A welding chuck's carriage slides on two of these and must not lift off. Datum: the bar's seat (z = 0), the line of fixing screws (y = 0, outward positive) and mid-length.

- Carriage: 152 mm long, rides at z = 35 between y = 7.5 and 17, anywhere from x = -295 to 295.
- A bronze hook travels with it, filling y = 11.5 outward from z = 0.7 to 19.92. It must catch the bar with 0.08 mm play.
- A bronze wall or gib guides on the outer face at y = 17.
- From below: M12 screws at x = 0, ±120 and ±240 reaching 18 mm in; 10 mm dowels at x = ±180 standing 15 mm proud.
- End plates: M12 bolts at z = 19, y = 0, reaching 17.5 mm in.
- Inward, a nut passes at y = -25.
- Forces: 4 kN down or up, 0.7 kN sideways. Grit and spatter fall on it.

Yearly need: 80.

Grit on an open slide calls for a hard top, so the bar is C45, induction-hardened on the sliding face. Hardening bends a 590 mm bar, so it is milled with stock on the ways, hardened, tempered, straightened, and then ground together with its mate.

The section is 30 × 35 mm with the lower outer corner cut away. That leaves a lip 15 mm high and 6 mm deep. Its underside at z = 20 gives the hook its 0.08 mm, and the stem clears the hook by 0.5 mm. The lip is stout: 4 kN over 50 mm of length, 3 mm out, bends it to about 6 MPa.

The screw and dowel holes in the seat are blind, so the sliding face has no holes to catch grit. The M12 threads are 22 mm deep, and their drill points stop nearly 5 mm short of the top. One dowel enters a round hole and the other a slot 2 mm longer, so small pitch errors don't jam. The ends are tapped M12.

The model, in CadQuery:

```python
"""Guide bar. Its line of holes lies on y = 0, and +y is outward."""

from math import radians, tan
import cadquery as cq

METRIC = {6: (1.0, 5.0, 6.6), 8: (1.25, 6.8, 9.0), 10: (1.5, 8.5, 11.0), 12: (1.75, 10.2, 13.5), 16: (2.0, 14.0, 17.5), 20: (2.5, 17.5, 22.0)}
DRILL_POINT = 118
MOUTH = 0.5  # chamfer at the mouth of a hole
REAM_STOCK = 0.2
DOWEL_PLAY, DOWEL_SLOT = 0.02, 2  # a dowel is fast in one piece and slips into the other, where the second of a pair finds a slot so much longer
PLATE_T = 25
BASE_T = 20
WAY_L, WAY_W, WAY_GAP = 590, 30, 94
RAIL_H, BAR_H = 40, 35
LIP_H, LIP_W = 15, 6  # the lip that the keep strips hook under
WAY_HOLE_Y = 60
WAY_SCREW = 12
WAY_SCREW_PITCH = 120
WAY_THREAD = 22
WAY_DOWEL = 10
WAY_DOWEL_IN = 15
WAY_DOWEL_X = (-180, 180)
WAY_DOWEL_HOLE = WAY_DOWEL + DOWEL_PLAY
WAY_IN, WAY_OUT = WAY_GAP / 2, WAY_GAP / 2 + WAY_W
AXIS_DROP = 25  # from the top of the ways to the screw's axis
END_BOLT = 12
END_BOLT_UP = 9
TABLE_Z = 71.5  # heights in the whole chuck count from here; this one cancels out of the bar
BASE_Z = TABLE_Z + PLATE_T
RAIL_Z = BASE_Z + BASE_T
BAR_Z = RAIL_Z + RAIL_H
WAY_Z = BAR_Z + BAR_H
AXIS_Z = WAY_Z - AXIS_DROP
WAY_SCREW_X = [k * WAY_SCREW_PITCH for k in range(-2, 3)]


def turned(outline):
    """The solid that an outline of (radius, z) sweeps about Z."""
    return cq.Workplane("XZ").polyline(outline).close().revolve(360, (0, 0, 0), (0, 1, 0))


def point(d):
    return d / 2 / tan(radians(DRILL_POINT / 2))


def drilled_depth(size, thread):
    return thread + 3 * METRIC[size][0]


def blind_hole(d, depth, drill, drill_depth):
    """A tapped or reamed hole below z = 0, with its chamfered mouth and the drilled hole under it."""
    return turned([(0, 0), (d / 2 + MOUTH, 0), (d / 2, -MOUTH), (d / 2, -depth), (drill / 2, -depth), (drill / 2, -drill_depth), (0, -drill_depth - point(drill))])


def tapped_hole(size, thread):
    return blind_hole(size, thread, METRIC[size][1], drilled_depth(size, thread))


inner, outer = WAY_IN - WAY_HOLE_Y, WAY_OUT - WAY_HOLE_Y
bar = (
    cq.Workplane("YZ")
    .polyline([(inner, 0), (outer - LIP_W, 0), (outer - LIP_W, BAR_H - LIP_H), (outer, BAR_H - LIP_H), (outer, BAR_H), (inner, BAR_H)])
    .close()
    .extrude(WAY_L / 2, both=True)
)

screw_hole = tapped_hole(WAY_SCREW, WAY_THREAD).rotate((0, 0, 0), (1, 0, 0), 180)
for x in WAY_SCREW_X:
    bar = bar.cut(screw_hole.translate((x, 0, 0)))

dowel_hole = blind_hole(WAY_DOWEL_HOLE, WAY_DOWEL_IN + 1, WAY_DOWEL - REAM_STOCK, WAY_DOWEL_IN + 3).rotate((0, 0, 0), (1, 0, 0), 180)
for x in WAY_DOWEL_X:
    bar = bar.cut(dowel_hole.translate((x, 0, 0)))

dowel_slot = (
    cq.Workplane("XY")
    .center(WAY_DOWEL_X[1], 0)
    .slot2D(WAY_DOWEL_HOLE + DOWEL_SLOT, WAY_DOWEL_HOLE)
    .extrude(WAY_DOWEL_IN + 1)
)
bar = bar.cut(dowel_slot)

end_hole = tapped_hole(END_BOLT, WAY_THREAD)
for s in (1, -1):
    bar = bar.cut(end_hole.rotate((0, 0, 0), (0, 1, 0), s * 90).translate((s * WAY_L / 2, 0, AXIS_Z + END_BOLT_UP - BAR_Z)))

result = bar
```
